Each stator tooth of a 200 V motor needs electrical insulation from its ready-wound coil, in a winding that may reach 155 °C and is later potted in epoxy. The tooth is 15 mm wide and 165 mm long, and runs from its shoe at 54 mm from the motor's axis to a yoke at 74 mm; the coil lies between 55 and 72.75 mm, is 28.6 mm wide outside, and has an opening 17.4 mm wide whose round ends centre on the ends of the tooth. A flange with a 17.1 mm opening surrounds the inner end of the insulation, and the hot yoke later slides over the outer end along the motor with only 0.1 mm to spare. There are twelve teeth in a motor and 3,000 motors a year; two pieces may share a tooth, which makes 72,000.

A closed sleeve would leave its mould along the tooth's height and need draft on both long walls, where the coil has little to spare, so I split it lengthwise into two equal halves. One mould makes both, and each half draws off sideways. The coil's 17.4 mm opening can't pass over their 28.6 mm flange, so both halves go into the coil from its outer end first, then slide inward onto the tooth with it. PPS with 40% glass stands 155 °C and flows into a wall this thin.

The wall brings the tooth to 17 mm, which leaves the coil 0.2 mm a side. The ends are round, so the flat wire bends over no corner. Steps inside them stop on the stack with 0.5 mm of play at each end, enough for its length to vary.

At the outside a 1 mm flange, from 73 to 74 mm, separates coil and yoke and reaches as far sideways as the coil. Beyond the flange the noses fall away at 12°, so the yoke rides up them instead of catching. The half's two long edges taper by 0.2 mm over 20 mm as draft.

CAD program (CadQuery, mm):

```python
"""Tooth insulator. One of two equal halves: x runs along the tooth from its middle, z points away from the motor's axis and is 0 at the yoke, 74 mm from that axis."""

import math
import cadquery as cq

STACK_L = 165
TOOTH_W = 15
SLOT_FLOOR = 74
SHOE_ROOT = 54
LINER_T, LINER_FROM, LINER_OVER, LINER_PLAY, COIL_PLAY = 1, SHOE_ROOT, 3, 1, 0.2
LINER_RAMP = 12
WIRE_W = 5.6
COIL_R = TOOTH_W / 2 + LINER_T + COIL_PLAY + WIRE_W / 2


def slot(width, depth):
    return cq.Workplane("XY").slot2D(STACK_L + width, width).extrude(-depth)


depth = SLOT_FLOOR - LINER_FROM
flange_x = (STACK_L + 2 * LINER_OVER + 1) / 2
flange_top_x = flange_x - 2 * COIL_R / math.tan(math.radians(88))

flange = (
    cq.Workplane("XY")
    .polyline([(-flange_x, 0), (flange_x, 0), (flange_top_x, 2 * COIL_R), (-flange_top_x, 2 * COIL_R)])
    .close()
    .extrude(-LINER_T)
    .intersect(slot(2 * COIL_R + WIRE_W, LINER_T))
)

# the steps at each end stop on the stack
tooth = (
    cq.Workplane("XY")
    .rect(STACK_L + LINER_PLAY, TOOTH_W)
    .extrude(-depth)
    .union(slot(TOOTH_W - 1.2, depth))
)

# draft
draft = (
    cq.Workplane("YZ")
    .polyline([(0, 0), (0, -depth), (20, -depth + 0.2), (20, -0.2)])
    .close()
    .extrude(STACK_L, both=True)
)

liner = flange.union(slot(TOOTH_W + 2 * LINER_T, depth)).cut(tooth).intersect(draft)

for end in (1, -1):
    ramp = cq.Plane(
        origin=(end * (STACK_L / 2 + LINER_OVER + 1), 0, 0),
        xDir=(1, 0, -end * math.tan(math.radians(LINER_RAMP))),
        normal=(end * math.tan(math.radians(LINER_RAMP)), 0.01, 1),
    )
    liner = liner.cut(cq.Workplane(ramp).rect(60, 60).extrude(20))

result = liner
```
